- Upper half of a toy robot's head, shading the face and letting the sound out.
- Datum: middle of the head on the ear axis; x left, y rear, z up.
- Lower shell: meets it at z 0; 61.4 mm wide, back at y 35.
- Its four screw towers: (±20.5, −1.5) and (±19, 24), with 4.95 mm sockets from z 7 down to 6.2. The 2.3 mm thread-forming screws reach z 12.8.
- Face: 57.8 × 31.4 mm, corners R13, front bowed across its width to R125, with its middle at y −25, back at y −15.5; a tab 20 × 1.4 mm at its rear edge rises to z 16.45.
- Speaker: 28 mm diameter, 5 mm high, at (0, 6).
- Ears on both sides: 17.2 mm discs on the x axis, with 5.6 mm bars back to y 21.5 and 1.2 mm tabs inside the wall at y −12.25 and 13.5.
- Slide switch: 12.7 × 6.9 mm, y 25.2 to 33.2; lever 4 × 3 mm, travel 4 mm.
- 110 N pressed on top at y 16.
- 100,000 a year.

A visible shell that children press on suits ABS, moulded with a 1.7 mm wall and well-rounded corners that stiffen it. Its top is at z 17.5.

I let the openings for ears and switch lever meet the seam at z 0. Each shell then makes half of them, and this one needs no sliding cores there. The face's tab enters a groove 0.7 mm deep in the ceiling, which leaves 1.0 mm of wall.

Four 4.8 mm bosses end at z 6.2, in the lower shell's sockets. They locate the hood and help carry a push from above into the towers. Their pilots run to z 15, beyond the screws' tips.

The speaker sits in a ring of 28.2 mm bore, its rim 1 mm below the ceiling. Five slots, 1.7 mm wide and 17 to 23.5 mm long, open about 170 mm² above it, with bars of 2.1 mm between. The brim leans forward by 11°, so it overhangs the face. Ribs inside back the ears and hold the switch.

The part in CadQuery (millimetres):

```python
"""Hood."""

import math
import cadquery as cq

RIB = 1.2
ROOT_R = 0.4
PILOT = 1.8
BOSS = 4.8
LEAD_IN = 0.3
SPIGOT = 0.8
HEAD_HALF, HEAD_HIGH, HEAD_REAR, HEAD_R, HEAD_WALL = 30.7, 17.5, 35, 14.8, 1.7
FACE_R = 125
FACE_REAR = -15.5
BRIM_FRONT = -25.2
BRIM_LEAN = 11
BRIM_EDGE = 0.8
FACE_TAB = (20, 1.4, 0.7)  # width, thickness, height
EAR_D = 17.2
EAR_TABS = [(-14.5, -10), (10, 17)]  # from y to y, behind the shells
BAR_H = 5.6
BAR_BACK = 28.9
BAR_END = 21.5
HEAD_SCREWS, HEAD_JOINT = [(20.5, -1.5), (19, 24)], 7  # x, y, each side; z at which the tubes meet their bosses
GRILLE_Y, GRILLE_PITCH, GRILLE_SLOT, GRILLE_LENGTHS = 6, 3.8, 1.7, (17, 22, 23.5, 22, 17)
SPEAKER_SEAT = HEAD_HIGH - HEAD_WALL - 1
POWER_Y = 25.2  # seat of the slide switch in the back of the head
SPEAKER_D = 28
SPEAKER_RIM = 2
POWER_L = 12.7
POWER_W = 6.9
POWER_H = 8


def each_side(places):
    return [(side * u, v) for u, v in places for side in (1, -1)]


def slope(angle):
    return math.tan(math.radians(angle))


def box(x0, x1, y0, y1, z0, z1):
    return cq.Workplane("XY", origin=(x0, y0, z0)).box(x1 - x0, y1 - y0, z1 - z0, centered=False)


def cone(places, start, end, d, draft):
    """Rounds of diameter d at start; they narrow toward end by the draft."""
    length = end - start
    solid = cq.Solid.makeCone(d / 2, d / 2 - length * slope(draft), length, cq.Vector(0, 0, start))
    return cq.Workplane("XY").pushPoints(places).eachpoint(lambda loc: solid.moved(loc), useLocalCoordinates=True)


def cylinder(at, start, end, d):
    return cq.Workplane("XY", origin=(*at, start)).circle(d / 2).extrude(end - start)


def rib(x, y, length, width):
    """A rib centred on x, y that widens upward by its draft."""
    start, end = 1.0, 20
    grow = 2 * (end - start) * slope(0.5)
    return (
        cq.Workplane("XY", origin=(x, y, start))
        .rect(length, width)
        .workplane(offset=end - start)
        .rect(length + grow, width + grow)
        .loft(ruled=True)
    )


def head_form(inset):
    """A rounded box that runs on past the brim."""
    return (
        cq.Workplane("XY", origin=(0, -45, 0))
        .box(2 * (HEAD_HALF - inset), 45 + HEAD_REAR - inset, 2 * (HEAD_HIGH - inset), centered=(True, False, True))
        .edges("|Y")
        .fillet(HEAD_R - inset)
        .faces(">Y")
        .edges()
        .fillet(HEAD_R - 0.2 - inset)
    )


def bowed(front, lean=0.0):
    """All that lies behind a front which bows like the face, and leans forward above the seam."""
    return cone([(0, front + FACE_R)], -20, 20, 2 * (FACE_R - 20 * slope(lean)), -lean)


HEAD_POSTS = each_side(HEAD_SCREWS)


def head_ribs(room):
    """Takes the ribs behind the ears and round the switch out of the head shell's room."""
    back = BAR_BACK - RIB - 0.05
    for tab in EAR_TABS:
        for side in (1, -1):
            room = room.cut(rib(side * (back - 1.5), sum(tab) / 2, 3, RIB))
    for x, front in ((3.3, POWER_Y - RIB), (POWER_L / 2 + 0.6, POWER_Y + 2)):
        for side in (1, -1):
            room = room.cut(rib(side * x, (front + 40) / 2, RIB, 40 - front))
    return room


def head_openings(hood):
    """Slots for the ears and the switch, and the groove for the face's tab."""
    wide, thick, high = FACE_TAB
    half = BAR_H / 2 + 0.05
    bar_slot = (
        cq.Workplane("YZ")
        .workplane(offset=BAR_BACK - RIB)
        .moveTo(-50, -half)
        .lineTo(BAR_END + 0.1 - half, -half)
        .threePointArc((BAR_END + 0.1, 0), (BAR_END + 0.1 - half, half))
        .lineTo(-50, half)
        .close()
        .extrude(40 - BAR_BACK + RIB)
    )
    ear = (
        cq.Workplane("YZ")
        .workplane(offset=BAR_BACK - RIB - 0.05)
        .circle((EAR_D + 0.1) / 2)
        .extrude(40 - BAR_BACK + RIB + 0.05)
    )
    for opening in (bar_slot, ear):
        hood = hood.cut(opening).cut(opening.mirror("YZ"))
    return (
        hood
        .cut(box(-POWER_L / 2 - 0.1, POWER_L / 2 + 0.1, POWER_Y, POWER_Y + POWER_H + 0.15, 0.5, POWER_W / 2 + 0.1))
        .cut(box(-4.5, 4.5, HEAD_REAR - 3, HEAD_REAR + 1, -2, 2))
        .cut(box(-wide / 2 - 0.1, wide / 2 + 0.1, FACE_REAR - thick - 0.05, FACE_REAR + 0.05, 14, HEAD_HIGH - HEAD_WALL + high))
    )


def make_room():
    ceiling = HEAD_HIGH - HEAD_WALL
    room = (
        head_form(HEAD_WALL)
        .cut(cone(HEAD_POSTS, HEAD_JOINT - SPIGOT, 20, BOSS, -0.5))
        .edges()
        .filter(lambda edge: abs(edge.Center().x) > 17 and edge.Center().z > 13)  # roots of the screw posts
        .fillet(ROOT_R)
    )
    room = head_ribs(room)
    behind_switch = cq.selectors.BoxSelector((-POWER_L, POWER_Y + 3, 2), (POWER_L, HEAD_REAR, ceiling))
    room = room.edges(behind_switch).filter(lambda edge: edge.Length() > 10).fillet(ROOT_R)

    # the speaker's seat
    slab = box(-100, 100, -100, 100, ceiling, ceiling + 5)
    seat = (
        cylinder((0, GRILLE_Y), SPEAKER_SEAT - 1.8, ceiling, SPEAKER_D + 0.2 + 2 * RIB)
        .union(slab)
        .edges("%CIRCLE")
        .edges(">Z")
        .fillet(RIB / 2)
        .cut(slab)
    )
    return room.cut(seat)


def make_hood():
    ceiling = HEAD_HIGH - HEAD_WALL
    hood = (
        head_form(0)
        .intersect(bowed(BRIM_FRONT, BRIM_LEAN))
        .faces("%CONE")
        .edges()
        .fillet(BRIM_EDGE)
        .intersect(box(-100, 100, -100, 100, 0, 100))
        .cut(make_room())
    )

    speaker = (0, GRILLE_Y)
    mouth = SPEAKER_SEAT - 1.8
    hood = (
        hood
        .cut(cylinder(speaker, mouth, SPEAKER_SEAT, SPEAKER_D + 0.2))
        .cut(cone([speaker], mouth, mouth + LEAD_IN + 0.1, SPEAKER_D + 0.2 + 2 * LEAD_IN, 45))
        .cut(cylinder(speaker, SPEAKER_SEAT, ceiling, SPEAKER_D - 2 * SPEAKER_RIM + 0.4))
    )
    for k, length in enumerate(GRILLE_LENGTHS):
        y = GRILLE_Y + (k - 2) * GRILLE_PITCH
        hood = hood.cut(cq.Workplane("XY", origin=(0, y, ceiling)).slot2D(length, GRILLE_SLOT).extrude(HEAD_WALL))

    # Cored holes for the thread-forming screws.
    mouth = HEAD_JOINT - SPIGOT
    hood = (
        hood
        .cut(cone(HEAD_POSTS, mouth, ceiling - 0.8, PILOT, 0.5))
        .cut(cone(HEAD_POSTS, mouth, mouth + LEAD_IN + 0.1, PILOT + 2 * LEAD_IN, 45))
    )
    return head_openings(hood)


result = make_hood()
```
